Please design the post that ties a quadcopter's upper plate to its metal belly plate, 24 mm apart face to face. Heights here count from the belly plate's top.

A polycarbonate guard lies between the two. At each post it is 9 mm thick with a 4.9 mm hole, and above that, at three of the four posts, there is a sleeve of 6.3 mm bore. The post must hold the guard down without its screws squeezing the plastic. At the fourth, a soft mount with a 6 mm hole sits round the post from 9 to 13 mm, and wires pass beside the post above that.

An M3 screw enters 3.5 mm from above, tightened to 0.5 N m, and another 12 mm from below, at 0.3 N m. Both have locking patches, so the post must be held while they turn. The upper screw goes in first, with the post still bare; the guard hides the post by the time the lower one goes in. Each post carries 6 N of thrust under constant vibration. Yearly need: 12,000.

The screws must not squeeze the guard, so the post runs the full 24 mm from plate to plate. I turn it from 6061 bar: it is round throughout, and the load is only 6 N.

The lower 9.1 mm is a 4.6 mm spigot, with 0.15 mm of play all round in the guard's hole and 0.8 mm of wall outside the M3 thread. Above it a 6 mm shoulder, 4 mm high, overlaps the guard by 0.55 mm all round and fills the soft mount's hole. It still clears the 6.3 mm sleeve.

The spigot is 0.1 mm longer than the guard is thick, for the moulding's tolerance: with a spigot of just 9 mm, a guard 0.1 mm too thick would be squeezed under the shoulder before the spigot meets the belly plate. The part above it is 14.9 mm long, which keeps the 24 mm. In return, a guard of just 9 mm can lift by 0.1 mm before the shoulder stops it.

The rest of the body is 5 mm across, which leaves the wires their way. It is knurled, so that it can be gripped against the upper screw's locking patch; a smooth body could slip in the pliers. The drawing calls for a straight knurl of 0.5 mm pitch from the shoulder up, 5 mm over its crests. Rolling raises the metal, so the body is first turned to 4.75 mm. The program shows the knurl as a plain 5 mm cylinder. When the lower screw turns, the knurl is out of reach, and the upper screw holds the post: it is tightened to 0.5 N m against the lower one's 0.3. A 2.5 mm bore goes right through, tapped 5 mm deep from above and 13 mm from below, past the tips of both screws.

The part in build123d (millimetres):

```python
"""Standoff, tapped M3 at both ends. z = 0 is the shoulder's underside, 9.1 mm above the belly plate's top.

The drawing calls for a straight knurl of 0.5 mm pitch above the shoulder, 5 mm over its crests; here it is a plain cylinder.
"""

from build123d import *

RING_Z = 11
BAY_H = 24
PLATE_Z = RING_Z + BAY_H
STANDOFF_D, STANDOFF_L = 5, 14.9  # this leaves the spigot 0.1 longer than the guard is thick, so that the screws don't squeeze the guard
SEAT_Z = PLATE_Z - STANDOFF_L
SPIGOT_D = 4.6
SPIGOT_L = SEAT_Z - RING_Z
SHOULDER_D, SHOULDER_H = 6, 4  # it holds the guard down on the belly plate
STANDOFF_THREAD, SPIGOT_THREAD = 5, 13
M2 = 2
M25 = 2.5
M3 = 3
TAP_DRILL = {M2: 1.6, M25: 2.05, M3: 2.5}
EDGE_BREAK = 0.3
MIN = (Align.CENTER, Align.CENTER, Align.MIN)
MAX = (Align.CENTER, Align.CENTER, Align.MAX)

with BuildPart() as standoff:
    Cylinder(STANDOFF_D / 2, STANDOFF_L, align=MIN)
    Cylinder(SHOULDER_D / 2, SHOULDER_H, align=MIN)
    Cylinder(SPIGOT_D / 2, SPIGOT_L, align=MAX)
    rims = standoff.edges().filter_by(GeomType.CIRCLE).sort_by(Axis.Z)
    chamfer([rims[0], rims[-1]], EDGE_BREAK)
    Hole(TAP_DRILL[M3] / 2)
    with Locations((0, 0, STANDOFF_L)):
        Cylinder(M3 / 2, STANDOFF_THREAD, align=MAX, mode=Mode.SUBTRACT)
    with Locations((0, 0, -SPIGOT_L)):
        Cylinder(M3 / 2, SPIGOT_THREAD, align=MIN, mode=Mode.SUBTRACT)

result = standoff.part
```
